This pin links a cylinder's rod eye to the lever of a grab, one per grab and 120 a year. The eye has a hard steel bush, 60 mm in the bore, and spans 31 mm each side of the middle. The lever holds the pin in 60 mm bores from 32 to 83 mm on both sides, and an M10 screw crosses each side at 42.5 mm. The lever swings between walls 265 mm apart. The cylinder pushes with 258 kN in work and pulls with 650 kN when the excavator pries. The bush turns about 70° on the pin, in grit.

The pin must not turn in the lever, so all wear falls under the eye. It is 42CrMo4, induction-hardened between its cross holes and ground to 59.8 mm for 0.2 mm of play.

In work, with the lever bearing at mid-length, bending is 129 × 0.042 = 5.4 kN m, or 258 MPa. Prying raises that to about 650 MPa, right at yield; if the lever bears at its inner edges it is 255 MPa. A load test has to show which is nearer.

The pin is 166 mm long and ends flush with the lever. Two 11 mm holes at 42.5 mm clear the M10 screws and lie outside the eye, where bending has begun to fall. A 7 mm centre hole in each end carries the pin for grinding, and 1.5 mm chamfers help it in. A grinding centre would ride on the sharp rim of a plain drilling, so each hole has a 60° countersink 12 mm across. It is drilled 12 mm deep, as the centre's point reaches 10.4 mm in; a drilling 7 mm deep would end at 9.1 mm, drill point included.

The model, in OpenSCAD:

```openscad
// Rod pin.

$fn = 96;
eps = 0.01;

ROD_PIN_D = 60;
PIN_PLAY = 0.2;
PIN_CHAMFER = 1.5;
LEVER_T = 30;
LEVER_GAP = 106;
ROD_BOLT_HOLE = 11;
CENTRE_HOLE_D = 7;
CENTRE_HOLE_L = 12;
CENTRE_SEAT_D = 12;  // 60° countersink for the grinding centre
EYE_PLAY = 1;
ROD_EYE_W = 62;
DRILL_POINT = 118;

LEVER_IN = LEVER_GAP / 2;
LEVER_OUT = LEVER_GAP / 2 + LEVER_T;
LEVER_BOSS_H = LEVER_IN - ROD_EYE_W / 2 - EYE_PLAY;
ROD_BOLTS_AT = LEVER_IN - LEVER_BOSS_H / 2;

// What a twist drill takes out going up from z = 0, to be subtracted.
module drilling(diameter, depth) {
    point = diameter / 2 / tan(DRILL_POINT / 2);
    rotate_extrude()
        polygon([[0, -eps], [diameter / 2, -eps], [diameter / 2, depth], [0, depth + point]]);
}

// Countersink going up from z = 0, its cone carried on below the face.
module centre_seat() {
    h = CENTRE_SEAT_D * sin(60);
    translate([0, 0, -eps])
        cylinder(h = h + eps, r1 = CENTRE_SEAT_D / 2 * (h + eps) / h, r2 = 0);
}

module pin_body() {
    r = (ROD_PIN_D - PIN_PLAY) / 2;
    rotate_extrude()
        polygon([
            [0, -LEVER_OUT],
            [r - PIN_CHAMFER, -LEVER_OUT],
            [r, -LEVER_OUT + PIN_CHAMFER],
            [r, LEVER_OUT - PIN_CHAMFER],
            [r - PIN_CHAMFER, LEVER_OUT],
            [0, LEVER_OUT]
        ]);
}

difference() {
    pin_body();
    for (z = [-ROD_BOLTS_AT, ROD_BOLTS_AT])
        translate([0, 0, z])
            rotate([0, 90, 0])
                cylinder(h = ROD_PIN_D + 2, d = ROD_BOLT_HOLE, center = true);
    for (end = [0, 1])
        mirror([0, 0, end])
            translate([0, 0, -LEVER_OUT]) {
                drilling(CENTRE_HOLE_D, CENTRE_HOLE_L);
                centre_seat();
            }
}
```
